A throw-away cover for the power connector of a motor that is sold online and sent by parcel.

- It keeps dirt off the pins and knocks off the thread. It must stay on in the carton, and come off by hand without a tool.
- Connector, measured down from its open rim: a plain rim 33 mm across for 2 mm, then a 1-3/8-18 UNEF thread for 12 mm. The thread is 34.9 mm over its crests, and as little as 34.67 mm at its low limit.
- A square flange lies 18 mm below the rim.
- It is pushed on straight at the end of the line, not screwed.
- Dry storage and transport.
- 20,000 a year, at the cost of packaging.

A plain push-on skirt would be loose on a small thread or tight on a large one. This skirt has a free bore of 35.4 mm, with six small ribs inside that do the gripping. Each nips the crests by 0.2 to 0.3 mm, and still by 0.1 mm or more at the thread's low limit. Between the ribs the skirt can flex, so the force stays within what a hand can pull. The lowest 1.8 mm of each rib is a ramp, which ends 0.2 mm inside the mouth, so the cap starts easily.

The skirt is 12 mm deep: it covers most of the thread and stops short of the flange. Its wall is 1.2 mm at the top and thins to about 0.95 mm at the mouth, which is the mould's draft. A brim 39.3 mm across gives the fingers an edge to pull on.

LDPE is soft enough to flex over the crests without marking them, and cheap. The top is sunk 0.2 mm round a central pip, where the gate sits.

CAD program (build123d, mm):

```python
"""Power cap."""

import math
from build123d import *

POWER = dict(flange=41, holes=31.75, thread=34.9, rim=33, bore=30.3, rear=31.5, top=111, cap=39.3, pin=2.4)
CAP_T, CAP_DEPTH = 1.2, 12
CAP_RIM_W, CAP_PANEL_DEPTH, CAP_PIP_D = 2.5, 0.2, 6
CAP_PLAY, CAP_RIBS, CAP_RIB_R, CAP_NIP, CAP_RAMP = 0.5, 6, 0.7, 0.35, 2  # the ribs still grip a class 2A thread at its low limit
BELOW = (Align.CENTER, Align.CENTER, Align.MAX)


def tan(degrees):
    return math.tan(math.radians(degrees))


def outline(corners, plane=Plane.XY):
    """A sketch through corners (x, y) or (x, y, radius)."""
    with BuildSketch(plane) as sketch:
        with BuildLine():
            Polyline(*[c[:2] for c in corners], close=True)
        make_face()
        for radius in sorted({c[2] for c in corners if len(c) > 2} - {0}):
            places = [c[:2] for c in corners if c[2:] == (radius,)]
            fillet([v for v in sketch.vertices() if any(math.dist((v.X, v.Y), p) < 1e-5 for p in places)], radius)
    return sketch.sketch


def section(corners):
    """A half section (r, z) for a revolve about z."""
    return outline(corners, Plane.XZ)


size = POWER

bore, draft = (size["thread"] + CAP_PLAY) / 2, CAP_DEPTH * tan(0.6)
with BuildPart() as cap:
    revolve(section([(0, 0), (bore, 0, 0.3), (bore + draft, -CAP_DEPTH), (bore + CAP_T - draft, -CAP_DEPTH), (bore + CAP_T, 0), (size["cap"] / 2, 0), (size["cap"] / 2, CAP_T, 0.6), (0, CAP_T)]), Axis.Z)
    with PolarLocations(size["thread"] / 2 - CAP_NIP + CAP_RIB_R, CAP_RIBS):
        Cone(CAP_RIB_R - draft, CAP_RIB_R, CAP_DEPTH - CAP_RAMP, align=BELOW)
        with Locations((0, 0, CAP_RAMP - CAP_DEPTH)):
            Cone(0.1, CAP_RIB_R - draft, CAP_RAMP - 0.2, align=BELOW)
    # the top is sunk between its rim and the pip round the gate
    rim, pip, floor = size["cap"] / 2 - CAP_RIM_W, CAP_PIP_D / 2, CAP_T - CAP_PANEL_DEPTH
    revolve(section([(pip, CAP_T), (pip + CAP_PANEL_DEPTH, floor), (rim - CAP_PANEL_DEPTH, floor), (rim, CAP_T)]), Axis.Z, mode=Mode.SUBTRACT)

result = cap.part
```
